Water must stay out of a robot's motor housing, to IP67, where a cast cover meets a flat milled face. The cover has a ledge 1.2 mm deep and about 6.5 mm wide round its mouth; the ledge's outer edge is a rectangle of 201 × 261 mm with 76.5 mm corner radii, and the cover's metal rim closes fully onto the housing outside it. Eight M5 screws stand outside the ledge. The seal meets grease inside and wash water outside, the cover comes off now and then for service, and 600 are needed a year.

The metal faces meet and fix the gap at 1.2 mm, so the gasket's thickness alone decides how hard it is squeezed. Sheet of 1.5 mm gives (1.5 − 1.2) / 1.5 = 20%, enough to seal without overloading the screws.

Nitrile rubber stands both grease and water. A flat ring needs no mould: it is cut from sheet.

The strip is 5 mm wide. Rubber keeps its volume, so under squeeze it spreads to about 5 × 1.5 / 1.2 = 6.3 mm, which still fits the 6.5 mm ledge. A wider strip would bulge past the ledge's open inner edge.

Outside, it measures 200 × 260 mm with 76 mm corners, 0.5 mm inside the ledge's edge all round, so it drops in without stretching. The screws lie outside, so it needs no holes and they open no leak path.

CAD program (build123d, mm):

```python
"""Cover gasket."""

from build123d import *

GASKET = 1.5
GASKET_WIDTH = 5
COVER_REBATE = 1.5
COVER_ROOT = (198, -131, 127, 75)


def above(z):
    return Plane.XY.offset(z)


def polygon(plane, points):
    return Face(Wire.make_polygon([plane.from_local_coords(p) for p in points]))


def outline(plane, points):
    """A sketch through (u, v) or, for a round corner, (u, v, radius)."""
    face = polygon(Plane.XY, [p[:2] for p in points])
    for u, v, radius in (p for p in points if len(p) == 3):
        face = face.fillet_2d(radius, [face.vertices().sort_by_distance((u, v, 0))[0]])
    return plane * face


def rounded(plane, width, bottom, top, corner, grow=0):
    w, r = width / 2 + grow, corner + grow
    return outline(plane, [(-w, bottom - grow, r), (w, bottom - grow, r), (w, top + grow, r), (-w, top + grow, r)])


def cover_section(z, sizes, grow=0):
    width, bottom, top, corner = sizes
    return rounded(above(z), width, -top, -bottom, corner, grow)


with BuildPart() as gasket:
    extrude(cover_section(0, COVER_ROOT, COVER_REBATE - 0.5), GASKET)
    extrude(cover_section(0, COVER_ROOT, COVER_REBATE - 0.5 - GASKET_WIDTH), GASKET, mode=Mode.SUBTRACT)

result = gasket.part
```
